- The end of a telescope's eyepiece. It holds the eye lens, joins it to the drawtube and, in one of its two uses, is what fingers pull.
- Datum: the rear face of the field-lens cell's flange, 17.2 mm across and 1 mm thick, which this part traps against the drawtube's end.
- The drawtube has an 18 mm thread of 0.5 mm pitch, 5 mm long.
- The eye lens is 12 mm across with a 1.5 mm edge. Its flat face lies 6 mm behind the datum, towards the eye, and needs a clear 10.5 mm. A ring, 13 x 0.5 mm thread and 2.5 mm thick, holds it from the front.
- Pushed home, the cup meets a collar 27.5 mm across, 5 to 5.5 mm ahead of the datum.
- In that same use the eye must come within 9.5 mm of the lens.
- 1,000 a year, handled daily indoors.

Every millimetre behind the lens is taken from the eye, so I put only 2 mm of brass there. The whole cup is then 13 mm long: 2 mm of web, 6 mm for lens and ring, and 5 mm of socket for the drawtube.

I turn it from C360 bar and cut the lens seat and both threads in one chucking, so the lens sits true to the tube. The lens bore is 12.1 mm, 0.1 mm over the glass. A 1.1 mm relief at the socket's floor lets the thread run out and the flange seat flat.

Outside, the rim is 27.5 mm, matching the collar. A hollow flare of 14 mm radius narrows it to 23 mm, and a 21 mm neck follows. Fingers get a lip to pull on, and the wall round the drawtube's thread stays 1.5 mm.

The rim is rounded by 1.5 mm and the eye hole chamfered by 1 mm, since a face comes close. Polish and lacquer finish it.

The part in FreeCAD (millimetres):

```python
"""Eyecup. z = 0 is its eye end and z runs towards the drawtube; the brief's datum is the socket's floor, z = 8."""

import math

import FreeCAD as App
import Part
from FreeCAD import Vector

RELIEF = 1.1
PLAY = 0.1
SMALL_TRIM = 27.5
DRAW_D = 18
DRAW_THREAD = 5
LENS_D = 12
LENS_CLEAR = 10.5
LENS_THREAD = 13
LENS_SEAT = 0.8
EYECUP_L, EYECUP_RIM, EYECUP_WAIST, EYECUP_STEP, EYECUP_NECK, EYE_LENS_AT = 13, 3.5, 23, 11, 21, 2
EYECUP_FLARE_R = 14
EYECUP_EDGE_R = 1.5
EYECUP_CHAMFER = 1
EYECUP_FLOOR = EYECUP_L - DRAW_THREAD


def rod(d, z0, z1):
    return Part.makeCylinder(d / 2, z1 - z0, Vector(0, 0, z0))


def socket(d, mouth, floor):
    """A female thread with a relief at its floor."""
    return rod(d, floor, mouth).fuse(rod(d + 0.2, floor, floor + RELIEF))


def lens_well(seat, mouth):
    """The seat of a small lens and the thread of its ring."""
    return rod(LENS_D + PLAY, seat, mouth).fuse(rod(LENS_THREAD, seat + LENS_SEAT, mouth))


# The flare is hollow: its arc bows towards the axis
rim = Vector(SMALL_TRIM / 2, 0, EYECUP_RIM)
waist = Vector(EYECUP_WAIST / 2, 0, EYECUP_STEP)
chord = waist - rim
sag = EYECUP_FLARE_R - math.sqrt(EYECUP_FLARE_R**2 - (chord.Length / 2) ** 2)
middle = (rim + waist) * 0.5 + Vector(-chord.z, 0, chord.x).normalize() * sag

flare = Part.Arc(rim, middle, waist).toShape()
sides = Part.makePolygon(
    [waist, Vector(0, 0, EYECUP_STEP), Vector(0, 0, 0), Vector(SMALL_TRIM / 2, 0, 0), rim]
)
profile = Part.Face(Part.Wire([flare] + sides.Edges))
cup = profile.revolve(Vector(0, 0, 0), Vector(0, 0, 1), 360)

eye_edge = [e for e in cup.Edges if isinstance(e.Curve, Part.Circle) and abs(e.Curve.Center.z) < 1e-6]
cup = cup.makeFillet(EYECUP_EDGE_R, eye_edge)

cup = cup.fuse(rod(EYECUP_NECK, EYECUP_STEP, EYECUP_L))
cup = cup.cut(rod(LENS_CLEAR, 0, EYECUP_L))
cup = cup.cut(Part.makeCone(LENS_CLEAR / 2 + EYECUP_CHAMFER, LENS_CLEAR / 2, EYECUP_CHAMFER))
cup = cup.cut(lens_well(EYE_LENS_AT, EYECUP_FLOOR))
cup = cup.cut(socket(DRAW_D, EYECUP_L, EYECUP_FLOOR))

result = cup.removeSplitter()
Part.show(result)
```
